The front bumper of a driverless delivery vehicle sits well below the frame. Two of these parts carry it.
- Above: the flat underside of a frame member 40 mm wide, 517 mm over the road. Its long edges are rounded to 5 mm.
- Below: a horizontal arm of 40 mm square tube that runs forward to the bumper. Its centreline is 214 mm over the road, and it butts against this part's front face.
- Load: a 2 kN push at the bumper's middle, so 1 kN backward on each part at the arm's height, without lasting bend.
- Exposed to stones, water and salt.
- 400 a year.

A backward push of 1 kN acts 303 mm below the frame, so the top of the hanger sees 303 N m.

Square tube of 40 x 40 x 2 mm has a modulus of about 3,470 mm³, and the stress is 87 MPa. S235 yields at 235 MPa, which leaves a factor of 2.7. The closed section also resists twist when the push is off centre.

The 40 mm width matches the member above and the arm in front, so their sides lie flush. The tubes' rounded edges leave grooves there: the front and rear walls, which carry the bending, stand 1 to 5 mm clear of the member, and the arm's side walls 0.5 to 4 mm clear of this part. These grooves are filled with weld to the full wall thickness; the remaining walls meet flat faces. The length is 323 mm, which brings the lower end level with the arm's underside and gives the arm's whole end a face to weld to.

Two square saw cuts make the part. It has no holes, and is powder-coated with the frame. The powder does not reach far up the inside, and the lower end stays open to salt spray, so the bare inner wall would rust up to the top, where the stress is highest. So cavity wax is sprayed up the open end after coating, with a lance that reaches the top.

CAD program (build123d, mm):

```python
"""Bumper hanger. z = 0 is its upper end, on the frame member's underside, and z runs down."""

from build123d import *

RAIL = (40, 60, 2.5)
SQUARE = (40, 40, 2)
FRAME_TOP = 577
BUMPER_Z = 237
BUMPER_T = 3
RIVET_NUT_HOLE = 7
RIVET_NUT_SINK = 9.5
X, Y, Z = Vector(1, 0, 0), Vector(0, 1, 0), Vector(0, 0, 1)
CUT = Mode.SUBTRACT
HALF = SQUARE[0] / 2
RAIL_UNDER = FRAME_TOP - RAIL[1]


def at(x=0, y=0, z=0, up=Z, along=None):
    """A place whose z points along up, and whose x along along."""
    along = along if along is not None else (Y if abs(Vector(up).normalized().X) > 1e-6 else X)
    return Location(Plane((x, y, z), x_dir=along, z_dir=up))


def boss(d, z0, z1, places=((0, 0),), mode=Mode.ADD):
    """Cylinders from z0 to z1 on points of the XY plane, or along the z of places."""
    with Locations(*[(p if isinstance(p, Location) else Pos(*p)) * Pos(0, 0, (z0 + z1) / 2) for p in places]):
        Cylinder(d / 2, abs(z1 - z0), mode=mode)


def bore(d, z0, z1, places=((0, 0),)):
    boss(d, z0, z1, places, CUT)


def tube(section, length, *holes, rivet_nuts=()):
    """Box tube along z; holes are (diameter, stations), through both walls along y. Rivet nuts get a countersunk hole in one wall."""
    w, h, wall = section
    with BuildPart() as bar:
        with BuildSketch():
            RectangleRounded(w, h, 2 * wall)
            RectangleRounded(w - 2 * wall, h - 2 * wall, wall, mode=CUT)
        extrude(amount=length)
        for d, stations in holes:
            bore(d, -h, h, [at(0, 0, z, up=Y) for z in stations])
        for place in rivet_nuts:
            with Locations(place):
                CounterSinkHole(RIVET_NUT_HOLE / 2, RIVET_NUT_SINK / 2, 2 * wall, 90)
    return bar.part


HANGER_L = RAIL_UNDER - (BUMPER_Z - BUMPER_T - 2 * HALF)

# Weld fills the grooves at the tubes' rounded edges to the full wall thickness.
# After coating, cavity wax is sprayed up the open lower end, as far as the top.
result = tube(SQUARE, HANGER_L)
```
